At one end of a floor robot's brush deck, among dust and hair, this piece holds a 12 W motor, its gears and the driven ends of two rollers, of which a jammed one takes 0.2 N m. From the midpoint between the roller axes (forward, up), nylon journals, 7.9 mm at their gears and tapering inward by 0.6 degrees a side, lie at (±15, 0) with gears of 8.8 mm tip radius, 2 mm steel pins at (±10.4, 17.8) and (9, 33.8) with gears of 11.2 and 12.4 mm, and the motor at (24, 33.5) with a 10 mm boss and two M2.5 threads 16 mm apart, one above the other. Outward from the motor's face the gears fill 2.9 to 11.4 mm, those on the journals only from 6.5 mm, and a cover must still fit within 17 mm; inward, the deck offers 12.2 mm forks at 0.5 to 2.5 mm round the roller axes and two screw bosses at 10.5 mm, 26 mm up, at 2 forward and 12 back, for 100,000 robots a year.

The roller journals turn directly in the case, so it is moulded in acetal and needs no bushes. A jam puts 0.2 / 0.008 = 25 N on the teeth; over a bore 8 mm wide and 9.3 mm long that is only 0.3 MPa.

The case is a tray 11.8 mm deep with a 2.2 mm floor and 1.6 mm walls, drawn tightly round the gears. That leaves over 5 mm for the cover, which takes three screws. Low bosses grip the pins and space the gears off the floor.

Two collars, 12 mm across, reach 3 mm inward into the deck's forks and set the roller axes. A flat foot reaches 15 mm inward over the deck's bosses for two screws, with a rib on top against the motor's weight. Everything is drawn along the roller axes except the foot's two holes, which one slide forms.

The model, in CadQuery:

```python
"""Brush gear case."""

import math
import cadquery as cq

DRAFT = 0.6
SCREW, SMALL_SCREW = 2.9, 2.2  # thread-forming, ISO 7049
PILOT = 0.8  # of the screw's diameter
PIN_D = 2  # ISO 2338
PIN_PRESS = 0.02
CASE_FLOOR = 2.2
CASE_DEPTH = 11.8
GEAR_START = 2.9
GEAR_PIN_Z = 1
JOURNAL_D = 8
ROLLER_D = 28
ROLLER_Y = 15
ROLLER_L = 150
ROLLER_Z = ROLLER_D / 2
DECK_SCREWS, DECK_BOSS_Z = [(68, 2), (68, -12)], 40
BRUSH_CASE_X = 78.5
BRUSH_FIRST = (0.5, 12, 48)
BRUSH_MODULE, BRUSH_SMALL, IDLER_TEETH, ROLLER_TEETH = 0.8, 14, 26, 20  # 5.7 to 1 in all
BRUSH_PLANE = 6.3
BRUSH_MOTOR_AT = (24, 33.5)
BRUSH_MOTOR_HOLES = 16
BRUSH_MOTOR_BOSS = (10, 2)
BRUSH_CASE_SCREWS = [(0, -7.4), (-9, 34.6), (28.3, 16)]
SIDES = (-1, 1)


def rect(x0, x1, y0, y1):
    return cq.Workplane("XY").center((x0 + x1) / 2, (y0 + y1) / 2).rect(x1 - x0, y1 - y0)


def discs(d, places, start, end, draft=DRAFT):
    """Round prisms, true to d at start and narrowing toward end (widening, if the draft is negative)."""
    return cq.Workplane("XY", origin=(0, 0, start)).pushPoints(places).circle(d / 2).extrude(end - start, taper=draft)


def polar(r, angle, about=(0, 0)):
    return about[0] + r * math.cos(math.radians(angle)), about[1] + r * math.sin(math.radians(angle))


def bearing(a, b):
    return math.degrees(math.atan2(b[1] - a[1], b[0] - a[0]))


def hull(plane, *circles):
    """A band stretched round circles (place, radius), listed counter-clockwise."""
    pairs = list(zip(circles, circles[1:] + circles[:1]))
    ways = [bearing(a, b) - math.degrees(math.acos((ra - rb) / math.dist(a, b))) for (a, ra), (b, rb) in pairs]
    band = plane.moveTo(*polar(circles[0][1], ways[0], circles[0][0]))
    for (_, (b, rb)), way, onward in zip(pairs, ways, ways[1:] + ways[:1]):
        turn = (onward - way) % 360
        band = band.lineTo(*polar(rb, way, b)).threePointArc(polar(rb, way + turn / 2, b), polar(rb, way + turn, b))
    return band.close()


def crossing(a, ra, b, rb):
    """The place ra from a and rb from b, left of the line from a to b."""
    span = math.dist(a, b)
    return polar(ra, bearing(a, b) + math.degrees(math.acos((ra**2 + span**2 - rb**2) / (2 * ra * span))), a)


def countersinks(places, d, mouth, way, size, flats=0.1):
    """Lead-ins of bores that run that way (1 or -1) from their mouths, and of flats that stand so far into them."""
    return discs(d + 2 * size, places, mouth, mouth + way * (size + flats), 45)


IDLER_Y = BRUSH_MODULE * IDLER_TEETH / 2
IDLER_RISE = math.sqrt((BRUSH_MODULE * (IDLER_TEETH + ROLLER_TEETH) / 2) ** 2 - (ROLLER_Y - IDLER_Y) ** 2)
ROLLER_GEARS = [(ROLLER_Y, 0), (-ROLLER_Y, 0)]
IDLERS = [(IDLER_Y, IDLER_RISE), (-IDLER_Y, IDLER_RISE)]
REDUCER_AT = crossing(IDLERS[0], BRUSH_MODULE * (IDLER_TEETH + BRUSH_SMALL) / 2, BRUSH_MOTOR_AT, BRUSH_FIRST[0] * sum(BRUSH_FIRST[1:]) / 2)
BRUSH_PINS = [REDUCER_AT, *IDLERS]
BRUSH_MOTOR_SCREWS = [(BRUSH_MOTOR_AT[0], BRUSH_MOTOR_AT[1] + way * BRUSH_MOTOR_HOLES / 2) for way in SIDES]


def brush_case_outline(inset):
    circles = (ROLLER_GEARS[1], 11.2), (ROLLER_GEARS[0], 11.2), (BRUSH_MOTOR_AT, 13.5), (REDUCER_AT, 14.7), (IDLERS[1], 13.8)
    return hull(cq.Workplane("XY", origin=(0, 0, CASE_DEPTH)), *((at, r - inset) for at, r in circles))


FOOT_V, FOOT_T = DECK_BOSS_Z - ROLLER_Z, 2.4


def make_brush_case():
    collar_end, reach = ROLLER_L / 2 + 0.5 - BRUSH_CASE_X, DECK_SCREWS[0][0] - 4.5 - BRUSH_CASE_X
    foot = rect(DECK_SCREWS[1][1] - 5.5, DECK_SCREWS[0][1] + 5.5, FOOT_V - 0.1, FOOT_V + FOOT_T + 0.1)
    rib = rect(-5.7, -4.3, FOOT_V + 1, FOOT_V + 8)
    foot_holes = (
        cq.Workplane("XZ", origin=(0, FOOT_V - 1, 0))
        .pushPoints([(y, x - BRUSH_CASE_X) for x, y in DECK_SCREWS])
        .circle((SCREW + 0.4) / 2)
        .extrude(-5)
    )
    return (
        brush_case_outline(0).extrude(-CASE_DEPTH, taper=DRAFT)
        .cut(brush_case_outline(1.6).extrude(CASE_FLOOR - CASE_DEPTH, taper=DRAFT))
        .union(discs(2.2 * SMALL_SCREW, BRUSH_CASE_SCREWS, CASE_DEPTH, CASE_FLOOR, -DRAFT))
        .union(discs(4.6, BRUSH_PINS, CASE_FLOOR, GEAR_START - 0.2, 0))
        .cut(discs(PIN_D - PIN_PRESS, BRUSH_PINS, GEAR_PIN_Z, GEAR_START, 0))
        .union(discs(12, ROLLER_GEARS, 0, collar_end, 0))
        .union(discs(11, ROLLER_GEARS, CASE_FLOOR, BRUSH_PLANE))
        .union(foot.extrude(reach, taper=DRAFT))
        .union(rib.extrude(reach, taper=DRAFT))
        .cut(discs(JOURNAL_D + 0.05, ROLLER_GEARS, BRUSH_PLANE, collar_end))
        .cut(discs(BRUSH_MOTOR_BOSS[0] + 0.1, [BRUSH_MOTOR_AT], 0, GEAR_START, 0))
        .cut(discs(2.7, BRUSH_MOTOR_SCREWS, 0, GEAR_START, 0))
        .cut(countersinks([BRUSH_MOTOR_AT], BRUSH_MOTOR_BOSS[0] + 0.1, 0, 1, 0.3))
        .cut(countersinks(ROLLER_GEARS, JOURNAL_D + 0.05, BRUSH_PLANE, -1, 0.3))
        .cut(foot_holes)
        .cut(discs(PILOT * SMALL_SCREW, BRUSH_CASE_SCREWS, CASE_DEPTH, CASE_FLOOR))
    )


result = make_brush_case()
```
